Four cables plug into the right side of a drone's computer and hang in loops. Vibration would work the plugs loose. This part holds the cables just behind their plugs.

Datum: the craft's centre line, at the underside of the computer's deck; x right, y forward, z up.

- Two of the computer's M3 screws come down through the deck at (48, ±40) and stand out 8.4 mm below it. Their nuts need 4 mm.
- The deck ends at x = 55.
- Sockets open at x = 52, at y = 29, 8, -10 and -26, with their centres at z = 12. Plugs must pull straight out.
- Cables, up to 3.2 mm thick, are to be held at x = 93 with ordinary cable ties.
- A hand may tug a cable with 5 N.
- 20 a year, as light as possible.

The two screws already there can hold the part, so the deck needs no new holes. They leave 4.4 mm beyond their nuts, and the arms take 3 mm of it.

Two arms, 8 mm wide, run out under the deck, turn up beyond its edge and carry a cross beam. Its top is at z = 7, 5 mm below the sockets' centres, so the plugs slide out over it. The space between the arms is open, which saves weight.

Each cable has its own finger at x = 93, in line with its socket. The finger is 4 mm wide with a 7 mm head, so a tie can't slip off the end.

A 5 N tug on the outermost cable puts about 4.3 N on the nearer arm. At the screw hole, 45 mm away, that is 28 MPa, which PA12 stands. The stepped shape and the fingers come out of the sintering machine in one piece; bent sheet would need cutting, folding and edges made safe for cables.

CAD program (FreeCAD, mm):

```python
"""Cable bridge. The computer's cables are tied to its fingers right behind their plugs, which then carry no loop and can't work out. Origin: the deck's underside"""

import FreeCAD as App
import Part
from FreeCAD import Vector

PLATE_T = 2
M3_CLEAR = 3.4
SPACER_L = 4
LID_Z = 228
POST_L = 35
SHELF_Z = LID_Z + PLATE_T
DECK_Z = SHELF_Z + POST_L
COVER_Z = DECK_Z + PLATE_T
COMPUTER_X = 9
COMPUTER_Z = COVER_Z + SPACER_L
COMPUTER_HOLES = [(COMPUTER_X + x, y) for x in (-39, 39) for y in (-40, 40)]
PORT_Z = 6  # above the computer board's underside
SIDE_PORTS = {"camera": 29, "vision": 8, "serial": -10, "supply": -26}
BRIDGE_X, BRIDGE_T, BRIDGE_ARM_W = 81, 3, 8
TIE_X, FINGER, FINGER_HEAD = 93, (8, 4), (2.5, 7)  # length, width
BRIDGE_TOP = COMPUTER_Z + PORT_Z - 5  # the plugs slide out over it

(x, y), top, t = COMPUTER_HOLES[-1], BRIDGE_TOP - DECK_Z, BRIDGE_T
start, edge = x - BRIDGE_ARM_W / 2, TIE_X - FINGER[0] / 2

side = [(start, -t), (BRIDGE_X + t, -t), (BRIDGE_X + t, top - t), (edge, top - t), (edge, top), (BRIDGE_X, top), (BRIDGE_X, 0), (start, 0)]
half = y + BRIDGE_ARM_W / 2
wire = Part.makePolygon([Vector(px, -half, pz) for px, pz in side + side[:1]])
part = Part.Face(wire).extrude(Vector(0, 2 * half, 0))
bends = [e for e in part.Edges if abs(e.CenterOfMass.y) < 1e-6 and BRIDGE_X - 1 < e.CenterOfMass.x < edge - 1]
part = part.makeFillet(2, bends)

# The opening between the arms reaches up into the wall, with rounded upper corners
width = 2 * y - BRIDGE_ARM_W
opening = Part.makeBox(edge - start, width, 1.5 * t, Vector(start, -width / 2, -t))
corners = [e for e in opening.Edges if abs(e.CenterOfMass.z - t / 2) < 1e-6 and abs(abs(e.CenterOfMass.y) - width / 2) < 1e-6]
part = part.cut(opening.makeFillet(1, corners))

finger = Part.makeBox(FINGER[0], FINGER[1], t, Vector(edge, -FINGER[1] / 2, top - t))
head = Part.makeBox(FINGER_HEAD[0], FINGER_HEAD[1], t, Vector(TIE_X + FINGER[0] / 2 - FINGER_HEAD[0] / 2, -FINGER_HEAD[1] / 2, top - t))
head = head.makeFillet(1, [e for e in head.Edges if abs(e.CenterOfMass.z - (top - t / 2)) < 1e-6])
finger = finger.fuse(head)
part = part.multiFuse([finger.translated(Vector(0, along, 0)) for along in SIDE_PORTS.values()])

for hole_x, hole_y in COMPUTER_HOLES[2:]:
    part = part.cut(Part.makeCylinder(M3_CLEAR / 2, t + 2, Vector(hole_x, hole_y, -t - 1)))

result = part.removeSplitter()
Part.show(result)
```
